The upright shaft on which a prosthetic thumb swings is yours. Heights are above the hand's wrist face.

Two bronze bushes of 5 mm bore carry it, from 28.85 to 32 and from 39.2 to 42.35. Between them sits a worm wheel, bore 5 mm, with a 1.5 mm cross hole at 33.7 for a pin. The thumb's bracket grips the shaft outside the bushes with two arms, from 23.7 to 28.8 and from 42.4 to 46.4. Each arm has a slot, 5 mm wide and open to one side, with a flat floor 1.75 mm from the axis and an M2 thread in it, at 26.25 and 44.4. The arms go on from the side after the gear is closed.

A magnet, 2.5 mm across and 1.5 mm long, magnetised across its diameter, must sit at the shaft's top, near 47 mm, where a Hall sensor reads the angle. The shaft passes 1.3 N m at peak and swings 90°, greased. 200 a year.

The magnet decides the material: a magnetic shaft would draw its field away from the sensor. 303 stainless is practically non-magnetic and turns well.

The shaft is 4.97 mm across, which gives 0.03 mm of running play in the bushes, and runs from 23.7 to 47.8 mm. Chamfers of 0.3 mm lead it in.

Both ends have a pair of flats, 3.5 mm apart. One flat of each pair lies on its slot's floor and carries the torque, but only while its screw holds it down: half of 1.3 N m, over the 1.76 mm from the screw's axis to the flat's edge, pulls on each screw with 370 N. Tightened to 0.3 N m, an M2 screw clamps with about 750 N, twice that, and threadlock keeps it tight. Since the ends are never wider than the middle, the shaft still slides through bushes and wheel. The two pairs must be in line, or the arms would twist, so the second is milled against a fork that holds the first.

Cross holes of 2.1 mm at 26.25 and 44.4 pass the M2 screws, and one of 1.5 mm at 33.7 takes the wheel's pin. The top has a pocket 2.6 mm across and 1.5 mm deep, in which the magnet is bonded flush, with its poles along the flats, not across them, so that the signal runs one way over the whole swing.

The model, in CadQuery:

```python
"""Swing shaft. Origin on its axis at the wrist face, z up; the slots of the bracket's arms open toward +y."""

import cadquery as cq

RUN = 0.03
LEAD_IN = 0.3
ARM_Z = (23.7, 28.8, 42.4, 46.4)
SWING_D = 5
SWING_FLATS, SWING_TOP, SWING_MAGNET = 3.5, 47.8, (2.5, 1.5)
ARM_SCREWS = ((ARM_Z[0] + ARM_Z[1]) / 2, (ARM_Z[2] + ARM_Z[3]) / 2)
WHEEL_PIN_Z = 33.7
SPRING_PIN = 1.5


def swing_flats():
    return (ARM_Z[0], ARM_Z[1]), (ARM_Z[2], SWING_TOP)


def cross_holes(d, heights):
    """Pins along y, right through the shaft."""
    return cq.Workplane("XZ").pushPoints([(0, z) for z in heights]).circle(d / 2).extrude(SWING_D, both=True)


shaft = (
    cq.Workplane("XY", origin=(0, 0, ARM_Z[0]))
    .circle((SWING_D - RUN) / 2)
    .extrude(SWING_TOP - ARM_Z[0])
    .faces("<Z or >Z")
    .chamfer(LEAD_IN)
)

for z0, z1 in swing_flats():
    shaft = shaft.cut(
        cq.Workplane("XY", origin=(0, 0, z0))
        .rect(2 * SWING_D, 2 * SWING_D)
        .rect(SWING_D, SWING_FLATS)
        .extrude(z1 - z0)
    )

shaft = shaft.cut(cross_holes(SPRING_PIN, [WHEEL_PIN_Z])).cut(cross_holes(2.1, ARM_SCREWS))
shaft = shaft.faces(">Z").workplane(origin=(0, 0, SWING_TOP)).hole(SWING_MAGNET[0] + 0.1, SWING_MAGNET[1])

result = shaft
```
